- Carries the right edges, seen from the door, of 25 wafers, 300 mm across, inside a sealed pod. Each puts 0.128 x 9.81/2 = 0.63 N on this side.
- Datum: the wafers' axis; heights above the port's pins' feet. First wafer at 44, pitch 10.
- Robot: keep 125 mm clear of the axis sideways. Slots end 150.5 to 151.75 out.
- A finished conductive network is built in. Strips 3.8 high and 1.6 thick lie flush in the back. Two bars per wafer, 3 wide, 58 ahead and 58 behind, reach in to 131.7 and carry it; a stop, 3.4 wide, stands 73 behind.
- The shell, clear polycarbonate, is moulded over the back at about 300 °C. Back to 65 behind the axis, that face has a 154.1 radius about it; ahead it opens 1.5°. The shell's core leaves forward.
- The shell leaves heights 34 to 299, and ends 93 ahead.
- Staff look through; light below 500 nm stays out.
- Washed at 60 °C; traces of HF and chlorine.
- 30,000 a year.

The shelves reach in to 132 mm at both ends but only to about 141 mm in the middle, so a shell core leaving forward would catch on them. I therefore make the column as a separate injection moulding, whose tool can open sideways.

It is amber polycarbonate: staff see through it, short-wave light is absorbed, and the shell's melt bonds to its own kind.

The plate is 2.6 mm thick and, behind the axis, follows the wafers' edge at 151.5 mm, inside the permitted band. The network's strips take 1.6 mm of it from behind and leave 1.0 mm in front.

Tips at 132 mm stay 7 mm clear of the robot's limit. At the bars the wafer's rim lies at √(150² - 58²) = 138.3 mm, so the bars, which end at 131.7 mm, reach 6.6 mm under it. Between the bars nothing rests on the shelf, so it curves back.

Each shelf thins from 2.5 mm at the wall to 2.0 mm at the tip, which frees it from the tool. Its top stays at least 0.3 mm below the wafer, which rests only on the bars.

CAD program (FreeCAD, mm):

```python
"""Right column. The origin is on the wafers' axis, 166.5 above the feet of the port's pins; +x points ahead, to the door."""

import FreeCAD as App
import Part
from FreeCAD import Vector
from math import cos, radians, sin, tan

DRAFT = 1
DOOR_Z = 166.5
WAFER_R = 150
SLOTS = 25
PITCH = 10
FIRST_WAFER = 44
SLOT_R, SHELF_TIP, SHELF_T = 151.5, 132, 2.6
SHELF = [(-66, 156), (-66, SHELF_TIP), (-52, SHELF_TIP), (0, 146, 150), (52, SHELF_TIP), (64, SHELF_TIP), (76, 156)]
CONTACT_X, CONTACT_W, CONTACT_T, CONTACT_RISE, SHELF_DRAFT = 58, 3, 3.6, 1.6, 0.7
STOP_X, STOP_Y, STOP_H, STOP_PLAY = -73, 140, 7.5, 0.75    # rear stops, and their radial room round a wafer as it is set down
WAFERS = [FIRST_WAFER - DOOR_Z + k * PITCH for k in range(SLOTS)]
LEVELS = [z - CONTACT_RISE for z in WAFERS]
FACE = 166
DOOR_W = 365
DOOR_H = 307
TAPER = 1.5
SIDE_WALL, COVER = 5.3, 2.7    # a side wall is two shots thick: the column's plate, and the shell's cover over it
REAR = -171
SIDE, BULGE, BULGE_RUN, REAR_SIDE = SLOT_R + SIDE_WALL, 25, 13, 126
COLUMN_X = (-107, 87)
COLUMN_Z = 128.7
VEIN_W, VEIN_T, VEIN_X = 3.8, 1.6, (-104, 73)
STRIPS = LEVELS + [LEVELS[-1] + PITCH]
SPINES, SPINE_RUNS = ((-76, 11), (67, 2.8)), (4, 4, 5, 5, 4, 4)    # x and width; the strips that each length of the front spine ties
LOOPS, LOOP_REACH, LOOP_H, LOOP_W = (-112, -72, -22, 18, 68, 108), (25, 17), 22, 2.4
TAB_Z, TAB_W, TAB_BOW = 120.9, 5, [(59, STRIPS[-2]), (55, 121.5), (44, 123), (41, STRIPS[-1])]
LEAD_X, LEAD_Z, LEAD_FOOT = -5.5, -129.5, -146
LEAD = [(SPINES[1][0] + 1, STRIPS[0] - 1), (58, LEAD_Z), (4, LEAD_Z), (LEAD_X, -136), (LEAD_X, LEAD_FOOT)]


def slope(angle):
    return tan(radians(angle))


def course(corners, closed=True):
    """A wire through corners (u, v) or (u, v, radius)."""
    points = [Vector(c[0], c[1], 0) for c in corners]
    path = []
    for k, corner in enumerate(corners):
        point = points[k]
        if len(corner) == 3:
            radius = corner[2]
            back = (points[k - 1] - point).normalize()
            ahead = (points[(k + 1) % len(points)] - point).normalize()
            half = back.getAngle(ahead) / 2
            middle = point + (back + ahead).normalize() * (radius / sin(half) - radius)
            path.append([point + back * (radius / tan(half)), middle, point + ahead * (radius / tan(half))])
        else:
            path.append([point])
    edges = []
    for here, following in zip(path, path[1:] + (path[:1] if closed else [])):
        if len(here) == 3:
            edges.append(Part.Arc(*here).toShape())
        if here[-1].distanceToPoint(following[0]) > 1e-6:
            edges.append(Part.LineSegment(here[-1], following[0]).toShape())
    return Part.Wire(edges)


def outline(corners):
    """A face through corners (u, v) or (u, v, radius)."""
    return Part.Face(course(corners))


def rectangle(u0, u1, v0, v1):
    return outline([(u0, v0), (u1, v0), (u1, v1), (u0, v1)])


def both_sides(corners):
    """Corners of a half outline, followed by their mirror images in the first axis."""
    return corners + [(c[0], -c[1], *c[2:]) for c in corners[::-1]]


def band(points, width, radius):
    """A strip of that width along a course with rounded bends and round ends."""
    bends = [(*p, radius) for p in points[1:-1]]
    return Part.Face(course([points[0], *bends, points[-1]], False).makeOffset2D(width / 2))


def side(x):
    return SIDE / cos(radians(TAPER)) + x * slope(TAPER)


def shell_plan(grow):
    """The side walls follow the wafer's edge from its middle to the rear stops."""
    knee, bulge = -SIDE * slope((BULGE - TAPER) / 2) - SIDE * sin(radians(TAPER)), radians(BULGE)
    hollow = (-SIDE * sin(bulge) - BULGE_RUN * cos(bulge), SIDE * cos(bulge) - BULGE_RUN * sin(bulge), 15)
    plan = outline(both_sides([(FACE + 40, side(FACE + 40)), (knee, side(knee), SIDE), hollow, (REAR - 10, REAR_SIDE)]))
    return plan.makeOffset2D(grow, 2)


def within(depth):
    """All that lies more than depth inside the outer faces of the side walls."""
    return shell_plan(-depth).translated(Vector(0, 0, -DOOR_H)).extrude(Vector(0, 0, 2 * DOOR_H))


def through_wall(faces):
    """Faces drawn as (x, z), run out through the +y wall."""
    return faces.rotated(Vector(0, 0, 0), Vector(1, 0, 0), 90).extrude(Vector(0, DOOR_W, 0))


def column_plate():
    """The inner layer of the +y wall, which a shelf column takes."""
    plate = through_wall(outline(both_sides([(x, COLUMN_Z, 3) for x in COLUMN_X])))
    return plate.common(within(COVER)).cut(within(SIDE_WALL))


def peg(x, z, width, height, root, length, draft):
    """A rectangular peg that runs inwards from y = root and gets thinner."""
    sections = []
    for run in (0, length):
        u, v, y = width / 2 - run * slope(draft), height / 2 - run * slope(draft), root - run
        corners = [(x - u, z - v), (x + u, z - v), (x + u, z + v), (x - u, z + v), (x - u, z - v)]
        sections.append(Part.makePolygon([Vector(a, y, b) for a, b in corners]))
    return Part.makeLoft(sections, True, True)


def vein_contacts():
    """One level's two wafer contacts and its rear stop, at z = 0. The stop's upper half is a lead-in that dies into the wall."""
    root, face = SLOT_R + 5, WAFER_R + STOP_PLAY
    stop = peg(STOP_X, STOP_H / 2, CONTACT_W + 0.4, STOP_H, STOP_Y, STOP_Y - SHELF_TIP + 3, DRAFT)
    stop = stop.cut(Part.makeCylinder(face, STOP_H / 2 + 1, Vector(0, 0, -1)))
    stop = stop.cut(Part.makeCone(face, SLOT_R + 0.7, STOP_H / 2, Vector(0, 0, STOP_H / 2)))
    contacts = [peg(x, 0, CONTACT_W, CONTACT_T, root, root - SHELF_TIP + 0.3, SHELF_DRAFT) for x in (-CONTACT_X, CONTACT_X)]
    return [stop, *contacts]


def loop(x, z, reach):
    """Half the rim of a slot, from a spine at x."""
    outer, inner = LOOP_H / 2, LOOP_H / 2 - LOOP_W
    end = x + reach
    return outline([
        (x, z - outer), (end, z - outer, outer), (end, z + outer, outer), (x, z + outer),
        (x, z + inner), (end - LOOP_W, z + inner, inner), (end - LOOP_W, z - inner, inner), (x, z - inner),
    ])


def make_veins():
    """The conductive network of the +y column, under the shell's wall: a strip along each shelf, two spines and their loops."""
    (rear, rear_w), (front, front_w) = SPINES
    top = STRIPS[-1] + VEIN_W / 2
    net = [loop(x, z, reach) for (x, _), reach in zip(SPINES, LOOP_REACH) for z in LOOPS]
    net += [rectangle(*VEIN_X, z - VEIN_W / 2, z + VEIN_W / 2) for z in STRIPS]
    net.append(rectangle(rear - rear_w / 2, rear + rear_w / 2, STRIPS[0] - VEIN_W / 2, top))
    # The front spine is broken between its loops
    for k, run in enumerate(SPINE_RUNS):
        low = STRIPS[sum(SPINE_RUNS[:k])] - PITCH / 3
        high = min(low + (run - 1 / 3) * PITCH, top)
        net.append(rectangle(front - front_w / 2, front + front_w / 2, low, high))
    net.append(band(TAB_BOW, LOOP_W, 4))
    net.append(rectangle(front - TAB_W / 2 - 1, front + TAB_W / 2 + 1, TAB_Z - PITCH / 2, TAB_Z + PITCH / 2))
    # The earth lead runs back from the foot of the front spine
    net.append(band(LEAD, VEIN_W, 8))
    faces = net[0].multiFuse(net[1:]).removeSplitter()
    return through_wall(faces).cut(within(COVER + VEIN_T))


def column_body():
    """A shelf column with the room for its veins still filled."""
    rim, foot = course(SHELF), Vector(0, SHELF[0][1], 0)
    flanks = [
        rim.rotated(foot, Vector(1, 0, 0), s * SHELF_DRAFT).translated(Vector(0, 0, s * SHELF_T / 2))
        for s in (1, -1)
    ]
    shelf = Part.makeLoft(flanks, True, True).common(within(SIDE_WALL - 0.5))
    return column_plate().multiFuse([shelf.translated(Vector(0, 0, z)) for z in LEVELS]).removeSplitter()


def make_column():
    contacts = vein_contacts()
    column = column_body().cut(make_veins())
    column = column.cut([c.translated(Vector(0, 0, z)) for z in LEVELS for c in contacts])
    return column.removeSplitter()


result = make_column()
Part.show(result)
```
